Two short arms hang a grapple's jaw on its pivots. Each arm is a box 60 mm wide with two side walls; this is the wall. Origin at the pivot, x toward the tines, y up.

It joins three round things: a pivot hub of 84 mm diameter at (0, 0), a root tube of 90 mm at (159, 33) and a tie tube of 80 mm at (270, −26). The root tube passes right through, and the wall threads onto it from the end. A rim strip will close the box along your outline. When the grab is jammed and prised, the hub carries up to 210 kN across the arm. Wet, dirty work with shocks. Make 600 a year.

The load goes from hub to root tube, so the plate is deepest between those two: about 150 mm. The edge of the tube's hole is 116 mm from the hub's centre, and 210 kN there makes 24.4 kNm. Two walls of 6 mm have a section modulus of 45,000 mm³, which gives 540 MPa before the rim helps.

I laser-cut the wall from 450 HB wear plate. The hub's hole is 84.3 mm, close enough to locate it for welding. The root tube's hole is 91.6 mm, because an as-rolled tube needs play to slide through.

At the tie tube the wall does not go round. It ends in a hollow seat against the side that faces the pivot, and is welded there. The upper edge runs straight from the hub to a knee of R55, then falls to the tie tube in a broad arc of R220 that leaves about 14 mm of plate over the root tube.

The part in build123d (millimetres):

```python
"""Arm cheek."""

from math import acos, atan2, cos, degrees, dist, radians, sin
from build123d import *

BIG_TUBE, SMALL_TUBE = (159, 33, 45), (270, -26, 40)
STRAP_T = 8  # a strap runs under both tubes between the arms; this wall has no slot for it
CUSP_AT = 22  # only for plates with a slot for the strap: where their two points between tube and strap are cut off
WELD_GAP = 0.15  # where a piece is laid against another
TUBE_PLAY = 1.6  # on a tube's diameter and the strap's thickness, which are as rolled; a plate hangs on them, so the play lies underneath
HUB_RING = (0, 0, 55)
ARM_KNEE, ARM_CROWN, ARM_FOOT = (138, 46, 55), (95, -115, 220), (270, -26, 34)
ARM_SKIN_T = 6
HUB_D = 84


def on(circle, heading, inset=0):
    x, y, r = circle[:3]
    return x + (r - inset) * cos(radians(heading)), y + (r - inset) * sin(radians(heading))


def heading(a, b):
    return degrees(atan2(b[1] - a[1], b[0] - a[0]))


def tangent(a, b):
    """Heading of the outward normal of the straight from circle a to circle b."""
    return heading(a, b) + degrees(acos((a[2] - b[2]) / dist(a[:2], b[:2])))


def belt(*circles, first=None, last=None):
    """The turns of a belt laid round circles: closed, or open between two headings."""
    normals = [tangent(a, b) for a, b in zip(circles, circles[1:])]
    if first is None:
        first = last = tangent(circles[-1], circles[0])
    return [(*circle, a, b) for circle, a, b in zip(circles, [first, *normals], [*normals, last])]


def swing(turn):
    """Degrees through which the normal swings in a turn: negative round a convex one."""
    _, _, r, a, b = turn
    return -((a - b) % 360) if r > 0 else (b - a) % 360


def outline(*items, mode=Mode.ADD):
    """A face through corners and turns, joined by straights."""
    ends = [(item, item) if len(item) == 2 else (on(item, item[3]), on(item, item[4])) for item in items]
    with BuildLine() as rim:
        for item, (start, end), (following, _) in zip(items, ends, ends[1:] + ends[:1]):
            if dist(start, end) > 1e-6:
                ThreePointArc(start, on(item, item[3] + swing(item) / 2), end)
            if dist(end, following) > 1e-6:
                Line(end, following)
    make_face(rim.edges(), mode=mode)


def holes(diameter, *centres):
    with Locations(*[centre[:2] for centre in centres]):
        Circle(diameter / 2, mode=Mode.SUBTRACT)


def tube_hole(tube):
    return *on((*tube[:2], TUBE_PLAY / 2 - WELD_GAP), STRAP_SIDE), tube[2] + TUBE_PLAY / 2


def under_tubes(depth, lap=0):
    """Two points at a depth under the face on which the strap lies, a lap beyond its root edge and its tie edge."""
    return [on((*on(tube, STRAP_SIDE, -depth), lap), STRAP_SIDE + turn) for tube, turn in ((BIG_TUBE, -90), (SMALL_TUBE, 90))]


def tube_holes(strap=True):
    """Holes for both cross tubes; a slot for their strap joins them only if strap is true, which it is not for this wall."""
    for tube in (BIG_TUBE, SMALL_TUBE):
        holes(2 * tube_hole(tube)[2], tube_hole(tube))
    if strap:
        root, tie = under_tubes(-WELD_GAP, TUBE_PLAY / 2)
        outline(root, BIG_TUBE[:2], *under_tubes(-WELD_GAP, -CUSP_AT), SMALL_TUBE[:2], tie, *under_tubes(STRAP_T + TUBE_PLAY - WELD_GAP, TUBE_PLAY / 2)[::-1], mode=Mode.SUBTRACT)


STRAP_SIDE = tangent(SMALL_TUBE, BIG_TUBE) % 360

with BuildPart() as part:
    with BuildSketch():
        outline(*belt(ARM_FOOT, HUB_RING, ARM_KNEE, ARM_CROWN, first=0, last=heading(ARM_CROWN, ARM_FOOT)))
        tube_holes(strap=False)
        holes(HUB_D + 2 * WELD_GAP, HUB_RING)
    extrude(amount=ARM_SKIN_T)

result = part.part
```
